Base of a controller worn on a glove: it joins two housings, a cell and a charger board, and must come off the glove for washing.

From the main housing's front lower thumb-side corner (x to the wrist, y to the little finger, z up from this part's top face, mm):
- main housing: M2 threads at (7.5, 9.5), (7.5, 55.5), (37, 50); 3.2 holes, 1.6 deep, at (7, 20), (40, 32);
- cell housing, outside x −30 to −1, y 5 to 60, wall 1.6, rear corner cut back to x −6.5 beyond y 50: M2 threads at (−26.6, 8.4), (−26.6, 56.6), (−4.4, 46.6); it is lowered 1.8 short of its place in y, then slid home;
- upright charger board: back at x −9.5, y 6.3 to 36, z 1.8 to 22.2; M2 screws at y 18, z 5.8 and 18.2;
- upright taped cell: x −22.7 to −14.7, y 8.5 to 50, z 1 to 21;
- 2.5 lead leaves at y 53.5, z 20.4, through a slot in the cell housing that is open at its foot, there from y 50.8 to 58.1;
- key access from below at (4.9, 32), to a lid screw of the main housing;
- 57 × 38 fastener pad below, its corners rounded to a radius of 8, its middle at (5.5, 33), with 5 mm holes at (4.9, 32) and (−4.4, 46.6);
- 20 N knocks; 200 a year.

Cell and charger both stand upright, back to back, so one wall can carry the two. The plate is printed flat in PETG with that wall standing on it: 1.6 mm thick, 29 mm long and 21.8 mm high. The cell is taped to its front.

On its back, a rib 6 mm wide and 2.6 mm deep holds the charger's two threaded inserts. Their holes stop 0.8 mm short of the cell's side. A second rib backs the board where plugs are pushed in.

The plate itself is 2 mm thick, enough to sink the 1.24 mm screw heads, so that the fastener pad lies flat. Pegs of 2.6 mm, with 0.3 mm of play all round, place the main housing roughly until its countersunk screws centre it, and two low rails guide the cell housing.

A small fence keeps the leads away from the cell housing's rear screw boss. An angled shield covers the opening below the outgoing lead against drizzle. A 5 mm hole lets a key through to the hidden screw.

The part in OpenSCAD (millimetres):

```openscad
// Hand plate.

$fn = 96;
eps = 0.01;

WALL = 1.6;  // of the main housing (shell) and the cell housing (hood), and of the upright wall here
PLAY = 0.3;  // between printed faces that only pass each other
LEAD_IN = 0.3;
SCREW_D = 2;
SCREW_HOLE = 2.4;
SINK_D = 4.48;  // head to ISO 10642
SINK_H = 1.24;
INSERT_D = 3;
BOSS_D = 6;
POST_IN = WALL + PLAY + BOSS_D / 2;  // from the main housing's outside to the axis of a lid screw
POST = [POST_IN, 32];
LEAD_Z = 20.4;
LEAD_D = 2.5;
PEG_D = 2.6;
PEG_L = 1.6;
HOOD_X0 = -30;
HOOD_X1 = -1;
HOOD_Y0 = 5;
HOOD_Y1 = 60;
NOTCH_X = -6.5;
NOTCH_Y = 50;
HOOD_SCREWS = [[-26.6, 8.4], [-26.6, 56.6], [-4.4, 46.6]];
CHARGE_Z = 12;
CHARGER_X = -9.5;
CHARGER_Y1 = 36;
CHARGER_RIB_Y = 18;
CHARGER_SCREWS = [for (k = [-1, 1]) [CHARGER_RIB_Y, CHARGE_Z + k * 6.2]];
PLATE_T = 2;
PLATE_CORNERS = [  // x, y, radius
    [HOOD_X0, HOOD_Y0, 0.8],
    [22, HOOD_Y0, 4],
    [50, 32, 4],
    [50, HOOD_Y1, 4],
    [HOOD_X0, HOOD_Y1, 0.8]
];
PLATE_SCREWS = [[7.5, 9.5], [7.5, 55.5], [37, 50]];
PLATE_PEGS = [[7, 20], [40, 32]];
RIB_H = 2.6;
UPRIGHT_H = 21.8;
UPRIGHT_Y0 = 9;
UPRIGHT_Y1 = 38;
UPRIGHT_X = CHARGER_X - RIB_H - WALL;
FENCE_X = -9.2;  // keeps both leads from under the hood's rear boss
FENCE_Y = 44.2;
FENCE_T = 2.4;
FENCE_L = 4;
SHIELD_L = 8.4;  // covers the hood's slot below the supply lead
SHIELD_RIB = 4;
KEY_HOLE = 5;  // lets a key through plate and tape to the lid screw above them

function xy(c) = [c[0], c[1]];
function unit(v) = v / norm(v);

// Centre of the arc that rounds corner p between its neighbours a and b.
function arc_centre(a, p, b, r) =
    let (u = unit(a - p), v = unit(b - p))
    p + (u + v) * r / abs(cross(u, v));

// A convex slab below z = 0 with rounded corners and a chamfered lower edge.
module slab(corners, t, c) {
    n = len(corners);
    hull()
        for (i = [0 : n - 1]) {
            r = corners[i][2];
            m = arc_centre(xy(corners[(i + n - 1) % n]), xy(corners[i]), xy(corners[(i + 1) % n]), r);
            translate([m[0], m[1], -t]) {
                cylinder(r1 = r - c, r2 = r, h = c);
                translate([0, 0, c]) cylinder(r = r, h = t - c);
            }
        }
}

// Raises a profile to height h above the plate, rooted in it.
module standing(h) {
    translate([0, 0, -eps]) linear_extrude(h + eps) children();
}

module peg() {
    translate([0, 0, -eps]) cylinder(d = PEG_D, h = PEG_L - LEAD_IN + eps);
    translate([0, 0, PEG_L - LEAD_IN - eps]) cylinder(d = PEG_D - 2 * LEAD_IN, h = eps);
    translate([0, 0, PEG_L - LEAD_IN])
        cylinder(d1 = PEG_D, d2 = PEG_D - 2 * LEAD_IN, h = LEAD_IN);
}

// Countersunk M2 hole through the plate whose head faces down.
module sink_from_below() {
    translate([0, 0, -PLATE_T - eps]) {
        cylinder(r1 = SINK_D / 2 + eps, r2 = SCREW_D / 2, h = SINK_H + eps);
        cylinder(d = SCREW_HOLE, h = PLATE_T + 2 * eps);
    }
}

difference() {
    union() {
        slab(PLATE_CORNERS, PLATE_T, LEAD_IN);

        for (p = PLATE_PEGS) translate(p) peg();

        standing(UPRIGHT_H) {
            // carries the cell on its front and the charger on its back
            translate([UPRIGHT_X, UPRIGHT_Y0]) square([WALL, UPRIGHT_Y1 - UPRIGHT_Y0]);
            translate([UPRIGHT_X, CHARGER_RIB_Y - BOSS_D / 2]) square([WALL + RIB_H, BOSS_D]);
            // backs the board behind its sockets
            translate([UPRIGHT_X, CHARGER_Y1 - 1 - WALL / 2]) square([WALL + RIB_H, WALL]);
            // fence
            hull()
                for (k = [-1, 1])
                    translate([FENCE_X, FENCE_Y + k * (FENCE_L - FENCE_T) / 2]) circle(d = FENCE_T);
        }

        // shield
        standing(LEAD_Z - LEAD_D / 2 - PLAY)
            translate([NOTCH_X + PLAY, NOTCH_Y + PLAY]) {
                square([WALL, SHIELD_L]);
                square([SHIELD_RIB, WALL]);
            }

        // rails that guide the hood
        standing(1.2)
            for (x = [HOOD_X0 + 1.5 * WALL + PLAY, HOOD_X1 - 1.5 * WALL - PLAY])
                translate([x, (HOOD_Y0 + NOTCH_Y) / 2]) square([WALL, 22], center = true);
    }

    // blind holes for the charger's inserts
    for (p = CHARGER_SCREWS)
        translate([CHARGER_X + 0.8 - RIB_H - WALL, p[0], p[1]])
            rotate([0, 90, 0])
                cylinder(d = INSERT_D, h = RIB_H + WALL - 0.8 + eps);

    for (p = concat(HOOD_SCREWS, PLATE_SCREWS)) translate(p) sink_from_below();

    translate([POST[0], POST[1], -PLATE_T - eps]) cylinder(d = KEY_HOLE, h = PLATE_T + 2 * eps);
}
```
